Visible top and skirt of a countertop gas hob, 50,000 a year. Datum: plan centre, top surface z = 0; mm.
- Burner cups at (-163, -121.5), (±119 - 44, 121.5), (75, -121.5). Flanges meet it from below at z = -3.6; rims of 57.4, 41.4, 27.4 pass through. Screws, 2.9, at y ±41, ±28, ±20 from each centre.
- Probes, 8 wide, at radius 48.2, 35.2, 25.2, at 120 and 150 degrees.
- Two grates, together 445 x 460 about x = -44, stand at z = -7. Their cut corners leave a 45-degree notch, 53 wide, at the middle of the front.
- Knob seals need 32 mm holes at x = 239, y = ±40.5, ±121.5.
- Covers a 577.2 x 507.2 tray. M4 screws at ±150, z = -19, rear and left, enter 12 mm wide nuts that fill the gap.
- Rear: gas plate x 167 to 271, up to z = -19.5; 17.3 mm cord gland (125, -26); M4 earth screw (60, -23).
- Holds 0.5 litre below all openings. Bare hands lift it.

Heat, spills and scouring call for stainless steel; 430 does it without nickel. At 50,000 a year I draw the whole top from one 0.6 mm sheet, then trim, pierce, deburr and hem it.

The grates' level makes the well 7 mm deep. Each burner gets a conical seat raised 4 mm from its floor, so about 0.155 m² of floor holds 0.6 litre before liquid reaches a hole. The well's sides lean 22 degrees and its edges are rounded to 2.5 mm, which suits both the draw and a cloth.

The outside is 580 x 510 mm, which leaves 0.8 mm round the tray, and 0.2 mm at the folded rim. The skirt is 38 mm deep. Its rim is folded flat against the inside, 4 mm high, so hands meet a rounded edge. The fold is left out for 16 mm at each side screw, where it would catch the tray's nuts as the top comes down. In these four gaps, and round the rear window and slot, the sheet's cut edge is bare, and left as pierced it can cut a lifting hand. So these edges and the fold's ends are deburred and rounded to 0.2 mm on both faces, before the rim is folded, while a tool still reaches both. That is one more operation on each top, called for by a note on the drawing; the program draws the edges square.

Burner holes are 0.2 mm wider than the rims. The rear has a window for the gas plate and a slot for the cord gland, both open below.

CAD program (FreeCAD, mm):

```python
"""Shell. z = 0 is the worktop, 67 below the top surface. The skirt's rim is hemmed inward; as drawn and trimmed, it is longer by the hem."""

import FreeCAD as App
import Part
from FreeCAD import Vector
from math import cos, radians, sin, tan

WIDTH, DEPTH, CORNER, TOP, SKIRT, SHEET = 580, 510, 16, 67, 38, 0.6
BEVEL_W, BEVEL_H, EDGE_R = 7.5, 6, 2.5
WELL_X, WELL_W, WELL_D, WELL_H, WELL_R, WELL_SLOPE, TONGUE = -44, 456, 468, 7, 12, 22, 25
SEAT_H, SEAT_RUN = 4, 12
GROMMET_HOLE, HEM_H, HEM_BREAK = 32, 4, 16
FLOOR_Z = TOP - WELL_H
SEAT_Z = FLOOR_Z + SEAT_H
KNOB_X, KNOB_PITCH, BURNER_DX = 239, 81, 119
KNOB_YS = [KNOB_PITCH * (k - 1.5) for k in range(4)]
BURNER_Y = KNOB_YS[-1]
# seat, ring and bowl diameters
AUXILIARY = (115, 42, 22)
SEMI_RAPID = (135, 62, 36)
RAPID = (135, 88, 52)
BURNERS = [(AUXILIARY, WELL_X + BURNER_DX, -BURNER_Y), (RAPID, WELL_X - BURNER_DX, -BURNER_Y),
           (SEMI_RAPID, WELL_X - BURNER_DX, BURNER_Y), (SEMI_RAPID, WELL_X + BURNER_DX, BURNER_Y)]
WALL = 2.5
PROBE_D = 6
PROBE_ANGLES = (120, 150)
GLAND_X = 125
GLAND_Z = 41
SIDE_SCREW_Z = 48
SIDE_SCREW_AT = (-150, 150)
M4_CLEAR = 4.5
BOND_X = 60
BOND_Z = 44
SMALL_CLEAR = 3.2
RAIL_DX = 19
NIPPLE_Z = 33.5
RAIL_X = KNOB_X + RAIL_DX
PLATE_L = 104
PLATE_H = 28
PLATE_END = 13


def polar(r, angle):
    return r * cos(radians(angle)), r * sin(radians(angle))


def post_places(ring, bowl):
    return [polar(max(ring / 2 - 3, bowl / 2 + 9), a) for a in (90, 270)]


def probe_places(ring):
    return [polar(ring / 2 + 4.2, a) for a in PROBE_ANGLES]


INLET_WINDOW = (RAIL_X + PLATE_END - PLATE_L - 2, RAIL_X + PLATE_END + 2, NIPPLE_Z + PLATE_H / 2 + 2)  # left, right and top, in the rear skirt


def rounded(corners, radius, z, inset=0):
    """A wire round counterclockwise corners, rounded to the radius and then drawn in by the inset."""
    points = [Vector(x, y, z) for x, y in corners]
    arcs = []
    for i, at in enumerate(points):
        back = (points[i - 1] - at).normalize()
        ahead = (points[(i + 1) % len(points)] - at).normalize()
        middle = (back + ahead).normalize()
        half = back.getAngle(ahead) / 2
        centre = at + middle * (radius / sin(half))
        # an inward corner grows as the outline is drawn in
        r = radius - inset if ahead.cross(back).z > 0 else radius + inset
        start, end = [centre + (at + way * (radius / tan(half)) - centre) * (r / radius) for way in (back, ahead)]
        arcs.append((start, centre - middle * r, end))

    edges = []
    for i, (start, mid, end) in enumerate(arcs):
        edges.append(Part.Arc(start, mid, end).toShape())
        edges.append(Part.makeLine(end, arcs[(i + 1) % len(arcs)][0]))
    return Part.Wire(edges)


def outline(z, inset=0):
    """The top's rounded outline at a height, drawn in by the inset."""
    x, y = WIDTH / 2, DEPTH / 2
    return rounded([(-x, -y), (x, -y), (x, y), (-x, y)], CORNER, z, inset)


def shell_form():
    """The outside of the drawn top, with its skirt trimmed one sheet above the rim."""
    x0, x1, y1 = WELL_X - WELL_W / 2, WELL_X + WELL_W / 2, WELL_D / 2
    skirt = Part.Face(outline(TOP - SKIRT + SHEET)).extrude(Vector(0, 0, SKIRT - SHEET - BEVEL_H))
    bevel = Part.makeLoft([outline(TOP - BEVEL_H), outline(TOP, BEVEL_W)], True, True)
    form = skirt.fuse(bevel).removeSplitter()

    corners = [(x0, -y1), (WELL_X - TONGUE, -y1), (WELL_X, TONGUE - y1), (WELL_X + TONGUE, -y1), (x1, -y1), (x1, y1), (x0, y1)]
    mouth = rounded(corners, WELL_R, TOP)
    floor = rounded(corners, WELL_R, FLOOR_Z, WELL_H * tan(radians(WELL_SLOPE)))
    form = form.cut(Part.makeLoft([mouth, floor], True, True))

    for (seat, ring, bowl), x, y in BURNERS:
        cone = Part.makeCone(seat / 2, seat / 2 - SEAT_RUN, SEAT_H, Vector(x, y, FLOOR_Z))
        form = form.fuse(cone)
    form = form.removeSplitter()

    # the level edges of the bevel, the well and the seats
    level = [e for e in form.Edges if e.BoundBox.ZLength < 0.1 and e.BoundBox.ZMin > FLOOR_Z - 1]
    return form.makeFillet(EDGE_R, level).Solids[0]


rim = TOP - SKIRT
hem = Part.Face(outline(rim)).extrude(Vector(0, 0, HEM_H))
hem = hem.cut(Part.Face(outline(rim, 2 * SHEET)).extrude(Vector(0, 0, HEM_H)))
hem = hem.makeFillet(SHEET - 0.05, [e for e in hem.Edges if e.BoundBox.ZMax < rim + 0.1])
hem = hem.cut([  # left out where it passes the tray's spring nuts
    Part.makeBox(HEM_BREAK, HEM_BREAK, 3 * HEM_H, Vector(x - HEM_BREAK / 2, y - HEM_BREAK / 2, rim - 1.5 * HEM_H))
    for s in SIDE_SCREW_AT
    for x, y in ((s, DEPTH / 2), (-WIDTH / 2, s))
])

form = shell_form()
underside = min(form.Faces, key=lambda f: f.CenterOfMass.z)
shell = form.makeThickness([underside], -SHEET, 1e-4, True).fuse(hem).removeSplitter()

# knob grommets
shell = shell.cut([Part.makeCylinder(GROMMET_HOLE / 2, 6, Vector(KNOB_X, y, TOP - 3)) for y in KNOB_YS])

# for the screws in the rear and left walls, and the bond
shell = shell.cut([
    Part.makeCylinder(M4_CLEAR / 2, 4, Vector(x, DEPTH / 2 + 1, z), Vector(0, -1, 0))
    for x, z in [*((s, SIDE_SCREW_Z) for s in SIDE_SCREW_AT), (BOND_X, BOND_Z)]
])
shell = shell.cut([
    Part.makeCylinder(M4_CLEAR / 2, 4, Vector(-WIDTH / 2 - 1, s, SIDE_SCREW_Z), Vector(1, 0, 0))
    for s in SIDE_SCREW_AT
])

# cable gland, open to the rim
gland_end = rim - 10
gland_y = DEPTH / 2 + 1
gland_left = Vector(GLAND_X - 10, gland_y, GLAND_Z)
gland_right = Vector(GLAND_X + 10, gland_y, GLAND_Z)
gland = Part.Wire([
    Part.Arc(gland_left, Vector(GLAND_X, gland_y, GLAND_Z + 10), gland_right).toShape(),
    Part.makeLine(gland_right, Vector(GLAND_X + 10, gland_y, gland_end)),
    Part.makeLine(Vector(GLAND_X + 10, gland_y, gland_end), Vector(GLAND_X - 10, gland_y, gland_end)),
    Part.makeLine(Vector(GLAND_X - 10, gland_y, gland_end), gland_left),
])
shell = shell.cut(Part.Face(gland).extrude(Vector(0, -4, 0)))

# burner bowls, posts and probes
for (seat, ring, bowl), x, y in BURNERS:
    holes = [(bowl + 2 * WALL + 0.6, 0, 0)]
    holes += [(SMALL_CLEAR, dx, dy) for dx, dy in post_places(ring, bowl)]
    holes += [(PROBE_D + 2.6, dx, dy) for dx, dy in probe_places(ring)]
    shell = shell.cut([Part.makeCylinder(d / 2, 6, Vector(x + dx, y + dy, SEAT_Z - 3)) for d, dx, dy in holes])

left, right, top = INLET_WINDOW
window = Part.makeBox(right - left, 3, top, Vector(left, DEPTH / 2 - 3, 0))
window = window.makeFillet(3, [e for e in window.Edges if e.BoundBox.YLength > 2.9 and e.BoundBox.XLength < 0.1 and e.BoundBox.ZLength < 0.1])
shell = shell.cut(window)

# drawing note: before hemming, deburr the bare edges in the hem's gaps and round the rear openings, and the hem's ends, and round them to 0.2
result = shell.removeSplitter()
Part.show(result)
```
